This upright carries one side of a swinging head on a rotary axis for laser marking, and the head is locked against it by hand. Zero is the pivot, with x toward the foot and y square to it.

- Head: a trunnion of 19.96 mm diameter, 8 mm long, and a flat side that bears on the plate's inner face.
- Lock: an M5 cap screw in the head, 25 mm from the pivot, pulling 2.5 kN. It points along -x when the chuck is upright and swings by way of +y. It must stop 1.5° before upright and at 135° past it, and its head may not stand out beyond the trunnion.
- Chuck: 80 mm across, wider than the gap between the uprights. It points the same way as the screw, and its back is 40.5 mm from the pivot.
- Base: at x = 113, from y = -58 to 39, with M5 screws at y = -44 and 25, 4 mm out from the inner face.

1,500 a year, used indoors.

The chuck can't pass between the uprights, so the outline has to keep out of its way. The head of the plate has a radius of 39.5 mm, 1 mm inside the chuck's back. For the swing past level, a notch at pivot height runs from the head to x = 61.5, and a slope rises from there to the full width of the foot. The section at the notch is still 58 mm deep.

The plate is milled from 6061-T6, 8 mm thick, which makes the trunnion end flush. An arc slot 5.3 mm wide guides the lock screw, and its ends are the stops. A step 10.5 mm wide and 5 mm deep hides the screw's head and leaves 3 mm under it. The head bears on 14.8 mm², so 2.5 kN gives 169 MPa, below yield.

The foot has two M5 threads, 11 mm deep, in the middle of its edge. There is also an 11 mm hole near the foot.

The model, in build123d:

```python
"""Near side plate. The outer face is on top."""

from math import cos, radians, sin, sqrt, tan
from build123d import *

EDGE = 0.5  # margin that keeps the edges of the foot's end face out of the chamfer
BREAK = 0.3  # small chamfer
DRILL_POINT = 140
THREADS = {3: (0.5, 2.5, 3.4), 4: (0.7, 3.3, 4.5), 5: (0.8, 4.2, 5.5), 6: (1, 5, 6.6), 8: (1.25, 6.8, 9)}  # pitch, tap drill, clearance hole
BASE_H = 97
FOOT_SCREWS = (14, 83)
FOOT_THREAD = 11
PLATE_T = 8
PIVOT_Z, PIVOT_TO_BASE = 58, 113
HEAD_R, HEAD_FLAT = 39.5, 32.5
CHIN_R, CHIN_ANGLE = 100, 41  # the arc from the head to the straight edge
NOTCH_END, NOTCH_R, SLOPE_END = 61.5, 3.5, 101
PLATE_HOLE_D, PLATE_HOLE_X = 11, 101
TRUNNION_D = 20
LOCK_R, TILT_ENDS = 25, (-1.5, 135)
LOCK_SLOT_W = 5.3
LOCK_SINK_W = 10.5
LOCK_SINK = 5


def polar(radius, angle):
    """A point in the plane, the angle in degrees."""
    return Vector(radius * cos(radians(angle)), radius * sin(radians(angle)))


def point_length(d, point=DRILL_POINT):
    """Length of a drill's point."""
    return d / 2 / tan(radians(point / 2))


def drill_depth(size, depth):
    """Depth of the full tap drill under a thread."""
    return depth + 1.6 * THREADS[size][0]


def turned(*outline):
    """A solid of revolution about Z from (radius, z) corners."""
    with BuildPart() as solid:
        with BuildSketch(Plane.XZ):
            Polygon(*outline, align=None)
        revolve(axis=Axis.Z)
    return solid.part


def tapped_hole(size, depth, drilled=None):
    """A blind tapped hole from z = 0 down."""
    core, drilled = THREADS[size][1], drilled or drill_depth(size, depth)
    return turned((0, 0), (0, -drilled - point_length(core)), (core / 2, -drilled), (core / 2, -depth), (size / 2, -depth), (size / 2, 0))


def plate_outline():
    """About the pivot, the foot toward +x."""
    bottom, top, flat = -PIVOT_Z, BASE_H - PIVOT_Z, sqrt(HEAD_R**2 - HEAD_FLAT**2)
    centre, chin = polar(CHIN_R - HEAD_R, CHIN_ANGLE), polar(-HEAD_R, CHIN_ANGLE)
    corner = (centre.X - sqrt(CHIN_R**2 - (centre.Y - bottom) ** 2), bottom)
    with BuildSketch() as outline:
        with BuildLine():
            Polyline(corner, (PIVOT_TO_BASE, bottom), (PIVOT_TO_BASE, top), (SLOPE_END, top), (NOTCH_END, 0), (HEAD_R, 0))
            RadiusArc((HEAD_R, 0), (flat, HEAD_FLAT), -HEAD_R)
            Line((flat, HEAD_FLAT), (-flat, HEAD_FLAT))
            RadiusArc((-flat, HEAD_FLAT), chin, -HEAD_R)
            RadiusArc(chin, corner, -CHIN_R)
        make_face()
        fillet([v for v in outline.vertices() if abs(v.Y) < 1e-6], NOTCH_R)
    return outline.sketch


def arc_slot(width):
    with BuildSketch() as slot:
        SlotArc(Edge.make_circle(LOCK_R, start_angle=180 - TILT_ENDS[1], end_angle=180 - TILT_ENDS[0]), width)
    return slot.sketch


with BuildPart() as plate:
    extrude(plate_outline(), amount=PLATE_T)
    Hole(TRUNNION_D / 2)
    with Locations((PLATE_HOLE_X, 0)):
        Hole(PLATE_HOLE_D / 2)
    extrude(arc_slot(LOCK_SLOT_W), amount=PLATE_T, mode=Mode.SUBTRACT)
    extrude(Pos(0, 0, PLATE_T) * arc_slot(LOCK_SINK_W), amount=-LOCK_SINK, mode=Mode.SUBTRACT)
    faces = plate.edges().group_by(Axis.Z)
    chamfer([e for e in faces[0] + faces[-1] if e.center().X < PIVOT_TO_BASE - EDGE], BREAK)
    with Locations(*[Location((PIVOT_TO_BASE, at - PIVOT_Z, PLATE_T / 2), (0, 90, 0)) for at in FOOT_SCREWS]):
        add(tapped_hole(5, FOOT_THREAD), mode=Mode.SUBTRACT)

result = plate.part
```
